Please draw a small sprung pin that holds up the underside of a 0.5 mm steel strip, 2 mm above the face of a press tool, while the strip is fed. The strip itself pushes the pin down flush when the tool closes, 300 times a minute. The leading end of a new strip may meet the pin from the side, lying on the face, and must not jam.

The pin runs in a 6 mm hole through a 25 mm hardened plate and stops on the plate's underside. Sharpening takes up to 1 mm off the plate's face, and the pin may stand that much higher until a 1 mm shim under the plate, on which it then stops, restores the heights. Beneath is a 9.5 mm hole, and a screw plug 32 mm below the stop. The spring between them is 35 mm long when free, 8 mm outside, of 0.8 mm wire, at 1 N/mm, and must not be squeezed solid. Nine in a tool, 90 a year.

A new strip arriving low is the awkward case. I cone the top 3 mm, 2 mm deep a side, so the strip's end rides up instead of butting against a wall. A flat about 2 mm across remains to carry the strip.

A 2 mm cone at 45° works only while the plate is new. With 1 mm ground off its face such a cone starts 1 mm up, and a 0.5 mm strip lying on the face butts against an upright wall and can jam. The 3 mm cone still starts at the face then; in a new plate it starts 1 mm down in the hole. At 45° it would leave no flat, so its side rises at 56°. The strip's end climbs that with friction up to 0.67, and oiled steel has about 0.15.

The body is 5.97 mm, giving 0.03 mm of play in its hole. An 8.5 mm collar, 5 mm thick, stops under the plate and passes the 9.5 mm hole. With the collar at its stop the spring is 27 mm long and pushes with 8 N, rising to 10 N when the pin is flush, or 11 N with 1 mm ground off the plate.

Below the collar a 4.8 mm tail keeps the spring upright. It is 23 mm long, so it touches the plug after 4 mm of travel, twice the working stroke in a new plate and 1 mm more than the stroke in one ground down by 1 mm, and protects the spring. O1 bar is turned, hardened and ground, with a run-out groove above the collar so the grinding wheel reaches the shoulder.

CAD program (CadQuery, mm):

```python
"""Lifter pin. z = 0 is the top of the collar, which stops under the plate; the face of a new plate is at z = DIE_T."""

import cadquery as cq

SHOE_T = 60
BACK_T = 31
DIE_T = 25
BACK_Z = SHOE_T
DIE_Z = SHOE_T + BACK_T
NECK_W, NECK_DEPTH = 1.5, 0.25  # run-out groove above the collar
LIFT = 2
SPARE = 1.5
STROKE = LIFT + 0.5  # of other lifters in the tool, whose travel this pin shares; its own working stroke is LIFT
TRAVEL = STROKE + SPARE
TIP_EDGE = 0.6
SHARPENING = 1  # comes off the plate's face before a shim restores the heights
PIN_D, PIN_EDGE, PIN_EDGE_H = 6, 2, LIFT + SHARPENING  # coned down to the face of a ground plate, so that a new strip rides up
SLIDE_PLAY = 0.03
COLLAR_T = 5
PIN_COLLAR = 8.5
PIN_TAIL = 4.8
TAIL_R = 0.5
PLUG_Z = BACK_Z - 1
SPRING_L = DIE_Z - COLLAR_T - PLUG_Z


def groove(root, z, width):
    """The room of a ring groove, from z up."""
    return cq.Workplane("XY").workplane(offset=z).circle(root).circle(root / 2).extrude(width)


d = PIN_D - SLIDE_PLAY
height = DIE_T + LIFT
tail_edge = cq.selectors.BoxSelector(
    (-PIN_TAIL / 2 - 0.1, -PIN_TAIL / 2 - 0.1, -COLLAR_T - 0.1),
    (PIN_TAIL / 2 + 0.1, PIN_TAIL / 2 + 0.1, -COLLAR_T + 0.1),
    boundingbox=True,
)

pin = (
    cq.Workplane("XY")
    .circle(d / 2)
    .extrude(height - PIN_EDGE_H)
    .union(cq.Solid.makeCone(d / 2, d / 2 - PIN_EDGE, PIN_EDGE_H, cq.Vector(0, 0, height - PIN_EDGE_H)))
    .union(cq.Workplane("XY").circle(PIN_COLLAR / 2).extrude(-COLLAR_T))
    .union(cq.Workplane("XY").circle(PIN_TAIL / 2).extrude(-(COLLAR_T + SPRING_L - TRAVEL)))
    .faces("<Z")
    .edges()
    .chamfer(TIP_EDGE)
    .edges(tail_edge)
    .fillet(TAIL_R)
    .cut(groove(d - 2 * NECK_DEPTH, 0, NECK_W))
)

result = pin
```
